The wafer touches our prealigner on this part alone. It must hold a 300 mm silicon wafer of 0.128 kg by vacuum while turning, without marking or charging it.

Below is a flat metal seat, 47 mm across, whose top is the datum. The wafer plane is 6 mm above. Two 2.5 mm dowels, 35 mm apart, stand 2.5 mm proud. In the centre the hollow spindle ends 0.7 mm below the datum, with an M4 thread in its bore; vacuum arrives through that bore. An O-ring of 4 mm bore and 3 mm cord lies on the spindle's end and needs 2.6 mm of height.

At the lowest accepted vacuum, -33 kPa, the grip must pass at least twice the 0.045 N m of the acceleration ramp. A handling load of 10 N may press down. Charge must drain to the seat at under 10^8 ohm. Technicians change the part in place from above. 400 a year, plus spares.

Static-dissipative PEEK drains charge without bare metal on the wafer, and stays uncoated so the path is not broken. I turn the pad from 50 mm rod, 46.5 mm across.

A 43 mm field, 0.5 mm deep, gives 1452 mm² x 0.033 = 48 N. With friction 0.2 and a mean radius of 14.3 mm, that holds 0.14 N m, three times the ramp; friction still needs a test.

Three 1.5 mm rings support the wafer inside the rim. Two crossing 3 mm channels break them, so vacuum reaches every ring. Every land is chamfered 0.15 mm, then the face is lapped last.

One vented M4 countersunk screw fixes the pad and carries the air; its head lies level with the field's floor, below the wafer. Underneath, a 12.5 mm gland 1.9 mm deep gives the O-ring its 2.6 mm. The 2.6 mm dowel holes are blind, which keeps the field airtight.

CAD program (CadQuery, mm):

```python
"""Chuck pad. The solid has z = 0 at its underside, on the seat; names that end in _Z are heights over a plane 50 mm below the seat."""

from math import pi
import cadquery as cq

CLEAR = {2: 2.4, 2.5: 2.9, 3: 3.4, 4: 4.5}  # clearance holes
COUNTERSINK = {2: 4.5, 4: 9}  # ISO 10642
LEAD_IN = 0.3
DRILL_POINT = 0.3  # length of a 118 degree point, in diameters

WAFER_Z = 56
PAD_SCREW = 4
CONE_TOP_Z = 50
SPINDLE_TOP_Z = CONE_TOP_Z - 0.7
PAD_SEAL_GAP = 2.6
PAD_GLAND_D = 12.5
CHUCK_D, CHUCK_RECESS_D, CHUCK_RECESS_H, LAND_CHAMFER = 46.5, 43, 0.5, 0.15
RIB_RADII, RIB_W, CHANNEL_W, CHANNEL_ANGLE = (5.5, 10.5, 15.5), 1.5, 3, -12
CHUCK_DOWELS = [(-17.5, 0), (17.5, 0)]
CHUCK_DOWEL_D = 2.5
CHUCK_DOWEL_DEPTH = 3
CHUCK_H, PAD_GLAND_Z = WAFER_Z - CONE_TOP_Z, SPINDLE_TOP_Z + PAD_SEAL_GAP
FIELD_Z = WAFER_Z - CHUCK_RECESS_H

# the half section, as (radius, height over the seat)
outer_r = CHUCK_D / 2
gland_r = PAD_GLAND_D / 2
clear_r = CLEAR[PAD_SCREW] / 2
sink_r = COUNTERSINK[PAD_SCREW] / 2
gland_h = PAD_GLAND_Z - CONE_TOP_Z
field_h = FIELD_Z - CONE_TOP_Z

body = (
    cq.Workplane("XZ")
    .polyline([
        (gland_r + LEAD_IN, 0),  # its underside lies on the seat
        (outer_r - LEAD_IN, 0),
        (outer_r, LEAD_IN),
        (outer_r, CHUCK_H - LEAD_IN),
        (outer_r - LEAD_IN, CHUCK_H),
        (sink_r, CHUCK_H),
        (sink_r, field_h),
        (clear_r, field_h - (sink_r - clear_r)),
        (clear_r, gland_h),
        (gland_r, gland_h),
        (gland_r, LEAD_IN),
    ])
    .close()
    .revolve(360, (0, 0, 0), (0, 1, 0))
)

# the vacuum's field, with three broken rings that bear the wafer
floor = cq.Workplane("XY").transformed(rotate=(0, 0, CHANNEL_ANGLE), offset=(0, 0, field_h))
channel_l = CHUCK_RECESS_D - CHANNEL_W
channels = (
    floor.rect(channel_l, CHANNEL_W).extrude(CHUCK_RECESS_H)
    .union(floor.rect(CHANNEL_W, channel_l).extrude(CHUCK_RECESS_H))
)
field = floor.circle(CHUCK_RECESS_D / 2).extrude(CHUCK_RECESS_H)
for r in RIB_RADII:
    ring = floor.circle(r + RIB_W / 2).circle(r - RIB_W / 2).extrude(CHUCK_RECESS_H)
    field = field.cut(ring.cut(channels))
body = body.cut(field)

# every land and the rim's inner edge
body = (
    body.edges(">Z")
    .filter(lambda edge: edge.Length() < pi * (CHUCK_RECESS_D + 1))
    .chamfer(LAND_CHAMFER)
)

# blind dowel holes in the underside, with the drill's point
dowel_d = CHUCK_DOWEL_D + 0.1
dowel_hole = (
    cq.Workplane("XZ")
    .polyline([
        (0, 0),
        (dowel_d / 2, 0),
        (dowel_d / 2, CHUCK_DOWEL_DEPTH),
        (0, CHUCK_DOWEL_DEPTH + DRILL_POINT * dowel_d),
    ])
    .close()
    .revolve(360, (0, 0, 0), (0, 1, 0))
)
for x, y in CHUCK_DOWELS:
    body = body.cut(dowel_hole.translate((x, y, 0)))

result = body
```
